- Holds three live slip rings on top of a fixed steel spindle, insulated from it, while brushes circle them.
- Heights are from the spindle's top face.
- Spindle: tapped M24 x 1.5, 13 mm deep, with an M4 set screw from the side 4 mm below the top.
- Rings: bore 24 mm, outside 30, 9 mm wide, the lowest starting at 12 mm. A 3 mm insulating washer of the same bore lies on each.
- Each ring has a 6 mm wide lug reaching inwards to a solder eye 5.5 mm from the axis. The lugs stand 120° apart, and each ring must be kept from turning.
- Three 4.6 mm leads run down the middle.
- A rubber hood's 28 mm lip circles the part from 4.5 to 6.5 mm without touching. Drips must fall outside it.
- 30 A a phase in steady braking, and up to 60 A in its first 2 s; damp air and brush dust.
- Yearly need: 20,000.

Live rings beside a steel spindle need an insulator that holds a thread and doesn't feed a fire, so this is moulded in flame-retardant PBT-GF30.

A 23.8 mm sleeve takes the rings with 0.2 mm of play. Three slits, 6.2 mm wide and 120° apart, run down from its top, each ending at its own ring's height. The lugs drop into them, which keeps the rings from turning. The slits open upwards, and so does the bore, from 17.5 to 19.9 mm, which lets one core form them all.

Below the rings is a 25 mm waist, 1.5 mm clear of the hood's lip. The shoulder over it is 30 mm across at its lower edge, against the 28 mm opening, and tapers to 29 mm under the lowest ring, so that no brush rides on it. Its underside rises inwards, from 9.5 mm at the rim to 10.1 mm at the fillet into the waist, so water gathers at the rim and drips 1 mm outside the opening. If it fell by even 0.5 mm from rim to waist, water would cling to it, run inwards and go down through the lip. That face is turned after moulding, as a mould's slides can't draw out of it. A 29 mm collar stops the part on the spindle, with two flats 27 mm apart for a spanner.

The model, in build123d:

```python
"""Ring carrier. Insulating sleeve that screws into the spindle. The spindle's top is z = 0"""

from build123d import *

CHAMFER = 0.5  # how far the waist stands out past the rings' bore, and the slope of the face below it
CLIP_LAND = 4
NECK_H = -96
YAW_BEARING = (35, 62, 14)  # 6007-2RZ, whose seals don't rub, so that a breeze turns the head
YAW_SEAL = (40, 68, 8)  # a light lip without a spring, in a seat to DIN 3760
SEAL_SINK, SEAL_GAP = 1, 5  # below and above the seal, whose lip points down, so that its back holds no water
SEAL_STEP_H = NECK_H + SEAL_SINK + YAW_SEAL[2]
YAW_BEARING_H = SEAL_STEP_H + SEAL_GAP
YAW_SHOULDER_H = YAW_BEARING_H + 2 * YAW_BEARING[2]
FLOOR_H = YAW_SHOULDER_H + CLIP_LAND
SPINDLE_TOP_H = FLOOR_H + 6
PHASES = "UVW"
RINGS = len(PHASES)
RING_D, RING_BORE, RING_W, RING_PLAY = 30, 24, 9, 0.2
SPACER_D, SPACER_T = 29, 3  # below the rings' tracks, so that no brush rides on plastic
RING_H, RING_PITCH = -32, RING_W + SPACER_T
LUG_W = 6
CARRIER_THREAD = 24
CARRIER_THREAD_L = 10
CARRIER_BORE = 17.5
CARRIER_FLATS = 27
CARRIER_COLLAR, CARRIER_BLEND = 3, 0.8
DRIP_D, DRIP_RISE, SHOULDER_T = 30, 1, 2.5  # the shoulder's lower edge overhangs the hood's lip; its underside, turned after moulding, rises inwards, so that water drips from the edge
LUG_ANGLE = 360 / RINGS
CARRIER_SEAT = RING_H - SPINDLE_TOP_H
CARRIER_TOP = CARRIER_SEAT + RINGS * RING_PITCH


def outline(corners, plane=Plane.XY):
    """A face through corners (u, v) or (u, v, radius), with the plane's normal."""
    points = [c[:2] for c in corners]
    if sum(a[0] * b[1] - a[1] * b[0] for a, b in zip(points, points[1:] + points[:1])) < 0:
        points.reverse()
    with BuildSketch(mode=Mode.PRIVATE) as sketch:
        Polygon(*points, align=None)
        for u, v, radius in (c for c in corners if len(c) > 2 and c[2]):
            fillet(sketch.vertices().sort_by_distance((u, v, 0))[0], radius)
    return plane * sketch.sketch.face()


def half_section(corners):
    """The (r, z) outline of a round piece."""
    return outline(corners, Plane.XZ)


def to_axis(contour):
    """The (r, z) outline between a turned contour and its axis."""
    return half_section([(0, contour[0][1]), *contour, (0, contour[-1][1])])


def carrier_room():
    """The carrier's bore, and a slit down to each ring for its lug"""
    half = LUG_W / 2 + 0.1
    side = [(CARRIER_BORE / 2 - 1, half), (RING_BORE / 2 - 1.2, half), (RING_BORE / 2 + 1, half + 1.5)]
    with BuildPart(mode=Mode.PRIVATE) as room:
        revolve(to_axis([(CARRIER_BORE / 2, -CARRIER_THREAD_L), (CARRIER_BORE / 2 + 1.2, CARRIER_TOP)]), Axis.Z)
        for k in range(RINGS):
            floor = CARRIER_SEAT + k * RING_PITCH
            slit = outline(side + [(r, -y) for r, y in reversed(side)], Plane.XY.offset(floor).rotated((0, 0, LUG_ANGLE * k)))
            extrude(slit, CARRIER_TOP - floor, taper=-0.7)
    return room.part


def carrier_outside():
    """Thread, a collar with two spanner flats, the waist, the rings' seat and their sleeve"""
    sleeve, collar, screw, waist = (RING_BORE - RING_PLAY) / 2, SPACER_D / 2, CARRIER_THREAD / 2, RING_BORE / 2 + CHAMFER
    with BuildPart() as outside:
        revolve(to_axis([(screw - 1, -CARRIER_THREAD_L), (screw, 1 - CARRIER_THREAD_L), (screw, 0),
                         (collar, 0), (collar, CARRIER_COLLAR),
                         (waist, CARRIER_COLLAR + CHAMFER, CARRIER_BLEND), (waist, CARRIER_SEAT - SHOULDER_T + DRIP_RISE, CARRIER_BLEND),
                         (DRIP_D / 2, CARRIER_SEAT - SHOULDER_T), (collar, CARRIER_SEAT),
                         (sleeve, CARRIER_SEAT), (sleeve, CARRIER_TOP)]), Axis.Z)
        with PolarLocations(CARRIER_FLATS / 2, 2):
            Box(collar, RING_D, 2 * CARRIER_COLLAR, align=(Align.MIN, Align.CENTER, Align.MIN), mode=Mode.SUBTRACT)
    return outside.part


outside, room = carrier_outside(), carrier_room()
with BuildPart() as carrier:
    add(outside)
    add(room, mode=Mode.SUBTRACT)

result = carrier.part
```
